- Job: join the rod of a robot's counterbalance cylinder to a swinging lever. The pull varies from 21 to 32 kN at every stroke.
- Datum: the bearing's middle.
- Bearing: spherical roller, sealed on both sides, 35 x 72 x 28 mm, greased through its outer ring. The eye must hold that ring both ways.
- Rod: 40 mm across, its end face 90 mm from the datum, with an M24 thread in its middle.
- Lever: a flat face 22 mm to one side of the datum. On that side the pin has a collar 62 mm across, which reaches to 16 mm from the datum.
- A cover's wall comes within just under 52 mm of the datum on the rod's side; the rod passes through a slot in it, 70 mm wide, whose round end is centred on the rod.
- Workshop air, with dust; regreasing by hand.
- 400 a year.

The pull runs through a ring and a short neck, so I mill both from C45 flat bar, 40 mm thick. That leaves 2 mm to the lever.

The ring is 100 mm across, which just clears the cover. Beside the bearing its two sides have about 1,150 mm² together: 32,000 / 1,150 = 28 MPa on average, low enough for a load that returns at every stroke.

The bearing goes in from the side away from the lever, against a shoulder, and a circlip in a 75 mm groove holds it. The shoulder's opening is 66 mm: it clears the pin's collar and still backs the ring by 3 mm all round.

The neck is 44 mm wide, a little more than the rod, and blends into the ring with 12 mm radii. With the rod drawn in, the neck stands in the cover's slot: its corners lie 30 mm from the rod's axis, which leaves them 5 mm. An M24 thread in its end takes a stud, which draws eye and rod face to face. An M6 hole through the ring, on a small flat, takes the grease nipple.

CAD program (OpenSCAD, mm):

```openscad
// Rod eye. Holds its bearing between a shoulder and a circlip; a stud draws it onto the rod's end.

$fn = 192;
eps = 0.01;

TIGHT = 0.012;
LEAD_IN = 0.8;

EYE_BEARING = [35, 72, 28];  // bore, seat, width
EYE_W = 40;
EYE_D = 100;
EYE_SHANK = 90;
EYE_NECK = 44;
EYE_BLEND = 12;
EYE_SHOULDER_D = 66;
EYE_CLIP_GROOVE = [75, 2.65];  // diameter, width
NIPPLE_ANGLE = 130;
NIPPLE_FLAT = 1.5;
NIPPLE_D = 6;
ROD_STUD = [24, 60];  // diameter, length

seat = EYE_BEARING[1];
width = EYE_BEARING[2];

// A flat-bottomed bore into a face at z = 0, towards +z.
module bore(d, depth, lead_in = 0) {
    translate([0, 0, -eps])
        cylinder(d = d, h = depth + eps);
    if (lead_in > 0)
        translate([0, 0, -eps])
            cylinder(r1 = d / 2 + lead_in + eps, r2 = d / 2, h = lead_in + eps);
}

// A hole that enters at the origin, towards -z.
module drill(d, depth) {
    translate([0, 0, -depth])
        cylinder(d = d, h = depth + eps);
}

module eye_outline() {
    difference() {
        offset(r = -EYE_BLEND) offset(delta = EYE_BLEND) {
            circle(d = EYE_D);
            translate([-EYE_SHANK, -EYE_NECK / 2])
                square([EYE_SHANK, EYE_NECK]);
        }
        rotate(NIPPLE_ANGLE)
            translate([EYE_D / 2, 0])
                square([2 * NIPPLE_FLAT, EYE_NECK], center = true);
    }
}

difference() {
    // The eye lies on its side: z runs from the circlip's face to the shoulder's.
    translate([0, EYE_W / 2, 0]) rotate([90, 0, 0])
        difference() {
            linear_extrude(EYE_W) eye_outline();
            bore(EYE_SHOULDER_D, EYE_W + eps);
            bore(seat - TIGHT, (EYE_W + width) / 2, LEAD_IN);
            translate([0, 0, (EYE_W - width) / 2 - EYE_CLIP_GROOVE[1]])
                cylinder(d = EYE_CLIP_GROOVE[0], h = EYE_CLIP_GROOVE[1]);
        }

    // Stud hole
    translate([-EYE_SHANK, 0, 0]) rotate([0, -90, 0])
        drill(ROD_STUD[0], ROD_STUD[1] / 2 + 2);

    // Nipple hole
    rotate([0, 90 - NIPPLE_ANGLE, 0])
        translate([0, 0, EYE_D / 2 - NIPPLE_FLAT])
            drill(NIPPLE_D, (EYE_D - seat) / 2);
}
```
